Firefighters in gloves must be able to free an 80 mm hose from a robot's male quick coupling (GB 12514.3). The hose's claws drop behind the coupling's nose; something has to lift them out again.
- The coupling is a tube 84 mm across. Its nose, 88 across, has its back face 41 mm in front of a fixed shoulder, 96 across. 7 mm behind the shoulder's face the fixed body widens to 102.
- With the hose on, the claws need 10 mm of free length behind the nose.
- To release, the claws must be raised to the nose's diameter, right up to its back face.
- Until the coupling is screwed into the robot, the tube's rear end is open and no thicker than 84.
- Moved by hand; wet, gritty, sometimes frozen.
- 400 a year, two per robot.

A plain sliding sleeve does both jobs. It is 31 mm long in a space of 41, so it has exactly the 10 mm of travel that the claws need. When the hose is pushed on, the claws drive it back and drop in behind the nose. Pushed forward by hand, it fills that gap and lifts them.

Its front part is 88 mm across, level with the nose. Its front edge is left square, with only the burr taken off, so the claws slide over both without a step. Even a 0.8 mm chamfer would leave a groove at the nose's back face, as deep as it is wide, in which they could catch. The bore is 84.3 mm, which runs loosely on the tube. At the back a flange of 120 mm stands 16 mm proud, but the hand pushes it from behind, and with the hose on it stands 12 mm above the shoulder there and 9 mm above the body. A flange of 106 mm would leave only 5 mm and 2 mm, which is too little for a wet glove.

The ring goes on from the tube's open end, so it can be one closed piece. I turn it from hollow aluminium bar, which saves boring out a solid one, though over three quarters of it still ends as chips, and anodise it against corrosion.

CAD program (build123d, mm):

```python
"""Release ring. The hose's claws push it back and drop behind the nose; pushed up to the nose, it lifts them out again.

Drawn pushed up to the nose. z runs along the tube toward the hose: the fixed shoulder lies at 99, the nose's back face at 140."""

import math
from build123d import *

UNION = (84, 2)
COUPLING_AT = 99
COUPLING_NOSE = 140
NOSE_D = 88
RELEASE_TRAVEL = 10


def C(size):
    """Marks a corner of an outline as chamfered; a plain number rounds it."""
    return -size


def outline(points):
    """A sketch through corners (x, y) or (x, y, radius or chamfer)."""
    corners, runs = [Vector(p[0], p[1]) for p in points], []
    for k, (p, point) in enumerate(zip(corners, points)):
        size = point[2] if len(point) > 2 else 0
        a, b = (corners[k - 1] - p).normalized(), (corners[(k + 1) % len(corners)] - p).normalized()
        half = math.radians(a.get_angle(b)) / 2
        back = size / math.tan(half) if size > 0 else -size
        runs.append((p + a * back, p + (a + b).normalized() * (size / math.sin(half) - size) if size > 0 else None, p + b * back))
    edges = []
    for (start, middle, end), following in zip(runs, runs[1:] + runs[:1]):
        if (start - end).length > 1e-6:
            edges.append(Edge.make_three_point_arc(start, middle, end) if middle else Edge.make_line(start, end))
        if (end - following[0]).length > 1e-6:
            edges.append(Edge.make_line(end, following[0]))
    return Face(Wire(edges))


def section(*points):
    """The half section of a round piece, through (diameter, z) or (diameter, z, radius or chamfer)."""
    return Plane.XZ * outline([(p[0] / 2, *p[1:]) for p in points])


bore, z = UNION[0] + 0.3, COUPLING_AT + RELEASE_TRAVEL
with BuildPart() as sleeve:
    revolve(section((bore, z, C(0.5)), (120, z, 1), (120, z + 5, 1), (NOSE_D, z + 5, 1), (NOSE_D, COUPLING_NOSE), (bore, COUPLING_NOSE)), Axis.Z)  # the front edge stays square: the claws would catch in a groove at the nose

result = sleeve.part
```
